Design the lower end piece of a positioner's strut, 120 a year, for vacuum and 4 K; it joins the strut to its ball, clamps the drive and steers a measuring beam, under 10 N along the strut. All heights are along the axis from the ball's centre: the ball's stud has a shoulder at 3.2 mm and an M2 thread to 6.2; the titanium housing starts at 10.3 with an M12 × 0.5 internal thread; the drive's Ø11.46 flange must be pressed upward at 13.3, while its Ø10.2 body hangs down to 10.1 with leads up to 0.5 mm below that. The beam comes from outside, rising at 30° to the cross-section, and meets the axis at 8.93 on an equilateral prism of 2 mm sides, 2.4 long; its fibre holder has M1.6 screws 3.5 mm to each side of the beam, and a Ø1 anti-turn pin hangs down 3.3 mm off the axis, opposite the fibre. The ring that holds the ball is a 16 × 11 mm oval with a 0.5 mm chamfer round its upper edge, and its upper face lies 1.8 mm above the ball's centre, measured square to that face; the strut stands 13.4° off square to it and swings up to 10° from there.

Nearly everything here is round about one axis, so I turn it from titanium grade 2 and mill only the beam's features.

A hollow spigot with the M12 × 0.5 thread ends at 13.3 mm and presses on the drive's flange. The shoulder below it stops at 10.2, still 0.1 short of the housing, so the thread clamps the drive and nothing else. Titanium galls on titanium, so this thread is put together with dry MoS2. The spigot's Ø10.4 bore clears the drive's body, and its floor lies 0.7 mm below it for the leads. The thinnest wall, at the thread relief, is (11.3 − 10.4)/2 = 0.45 mm.

The Ø14 body is cut by a face square to the beam, with a Ø1.2 port and the two M1.6 threads. A 60° vee groove in the floor both seats and aims the prism. Below, a tapered boss meets the stud's shoulder and gives room for the strut to lean. At the full 13.4 + 10 = 23.4°, the body's underside, 4.7 mm up the axis, passes the end of the ring's upper face, 8 − 0.5 = 7.5 mm out, at a height of (4.7 − 7.5 × sin 23.4°)/cos 23.4° = 1.88 mm. That clears the face by only 0.08 mm, and only thanks to the ring's chamfer, so the underside must not come any lower. A Ø1.5 side hole takes a pin spanner.

The part in FreeCAD (millimetres):

```python
"""Foot; z = 0 is its shoulder, 10.2 above the ball's centre."""

import math
import FreeCAD as App
import Part
from FreeCAD import Vector

EDGE, LEAD_IN = 0.2, 0.3  # broken edges and lead-ins
M1_6, M2 = (1.6, 0.35), (2, 0.4)
FOOT_THREAD = (12, 0.5)
PIN_SEAT = 1.05
STUD_SHOULDER = 3.2
FOOT_AT, FOOT_D, FOOT_H, FOOT_EDGE = 10.2, 14, 5.5, 0.4
FOOT_BOSS = (4.6, 3.2)  # at its root and at its end
SPIGOT_L, SPIGOT_RELIEF, SPIGOT_BORE, FOOT_FLOOR = 3.1, (11.3, 0.8), 10.4, -0.8
FOOT_TAP_DEPTH, SPIN_PIN_X, SPIN_PIN_DEPTH = 3.6, -3.3, 2.7
PORT, PORT_ANGLE, PORT_D, PORT_DEPTH = (4.9, -4.1), 30, 1.2, 4.9  # where the beam enters the slanted face
PORT_SCREW, PORT_TAP_DEPTH = 3.5, 2.6
TOMMY_D, TOMMY_DEPTH, TOMMY_ANGLE, TOMMY_Z = 1.5, 2.5, 137, -2.7  # for the pin spanner that tightens the foot
PRISM_SIDE = 2
PRISM_GROOVE_L = 2.8
FACET = Vector(PORT[0], 0, PORT[1])  # on the foot
FACET_NORMAL = Vector(math.cos(math.radians(PORT_ANGLE)), 0, -math.sin(math.radians(PORT_ANGLE)))
PRISM_H = PRISM_SIDE * math.cos(math.radians(30))
PRISM_EDGE = (PRISM_SIDE / 4, PORT[1] + PORT[0] * math.tan(math.radians(PORT_ANGLE)) - PRISM_H / 2)


def outer_step(radius, z_from, z_to, first=0.0, last=0.0):
    """A diameter from one height to another, with a chamfer, or a lead-in (depth, length), at its first and last edge."""
    (first, rise), (last, fall) = (edge if isinstance(edge, tuple) else (edge, edge) for edge in (first, last))
    start = [(radius - first, z_from), (radius, z_from + rise)] if first else [(radius, z_from)]
    end = [(radius, z_to - fall), (radius - last, z_to)] if last else [(radius, z_to)]
    return start + end


FOOT_END = STUD_SHOULDER - FOOT_AT
FOOT_OUTSIDE = [
    (FOOT_BOSS[1] / 2, FOOT_END), (FOOT_BOSS[0] / 2, -FOOT_H),
    *outer_step(FOOT_D / 2, -FOOT_H, 0, FOOT_EDGE, EDGE),
    *outer_step(SPIGOT_RELIEF[0] / 2, 0, SPIGOT_RELIEF[1]),
    *outer_step(FOOT_THREAD[0] / 2, SPIGOT_RELIEF[1], SPIGOT_L, last=LEAD_IN),
]


def half_section(outside, inside=None):
    """The section of a turned piece, solid to its axis unless it has an inside."""
    inside = inside or [(0, outside[0][1]), (0, outside[-1][1])]
    points = [Vector(x, 0, z) for x, z in [*outside, *reversed(inside)]]
    return Part.Face(Part.makePolygon(points + points[:1]))


foot = half_section(FOOT_OUTSIDE).revolve(Vector(0, 0, 0), Vector(0, 0, 1), 360)
foot = foot.cut(Part.makeCylinder(M2[0] / 2, FOOT_TAP_DEPTH, Vector(0, 0, FOOT_END)))
foot = foot.cut(Part.makeCylinder(PIN_SEAT / 2, SPIN_PIN_DEPTH, Vector(SPIN_PIN_X, 0, -FOOT_H)))
foot = foot.cut(Part.makeCylinder(SPIGOT_BORE / 2, SPIGOT_L - FOOT_FLOOR, Vector(0, 0, FOOT_FLOOR)))
outward = Vector(math.cos(math.radians(TOMMY_ANGLE)), math.sin(math.radians(TOMMY_ANGLE)), 0)
foot = foot.cut(Part.makeCylinder(
    TOMMY_D / 2, TOMMY_DEPTH, outward * (FOOT_D / 2) + Vector(0, 0, TOMMY_Z), outward * -1))

# a vee groove seats and aims the prism
deep = FOOT_FLOOR - PRISM_EDGE[1]
half = deep * PRISM_SIDE / 2 / PRISM_H
vee = [
    Vector(PRISM_EDGE[0] + x, -PRISM_GROOVE_L / 2, PRISM_EDGE[1] + z)
    for x, z in [(0, 0), (half, deep), (-half, deep), (0, 0)]
]
foot = foot.cut(Part.Face(Part.makePolygon(vee)).extrude(Vector(0, PRISM_GROOVE_L, 0)))
for way in (-1, 1):
    foot = foot.cut(Part.makeCone(
        0, half, deep, Vector(PRISM_EDGE[0], way * PRISM_GROOVE_L / 2, PRISM_EDGE[1])))

# the slanted face, with its port and screw holes
foot = foot.cut(Part.makeCylinder(FOOT_D, FOOT_D, FACET, FACET_NORMAL))
foot = foot.cut(Part.makeCylinder(PORT_D / 2, PORT_DEPTH, FACET, FACET_NORMAL * -1))
for y in (-PORT_SCREW, PORT_SCREW):
    foot = foot.cut(Part.makeCylinder(
        M1_6[0] / 2, PORT_TAP_DEPTH, FACET + Vector(0, y, 0), FACET_NORMAL * -1))

result = foot.removeSplitter()
Part.show(result)
```
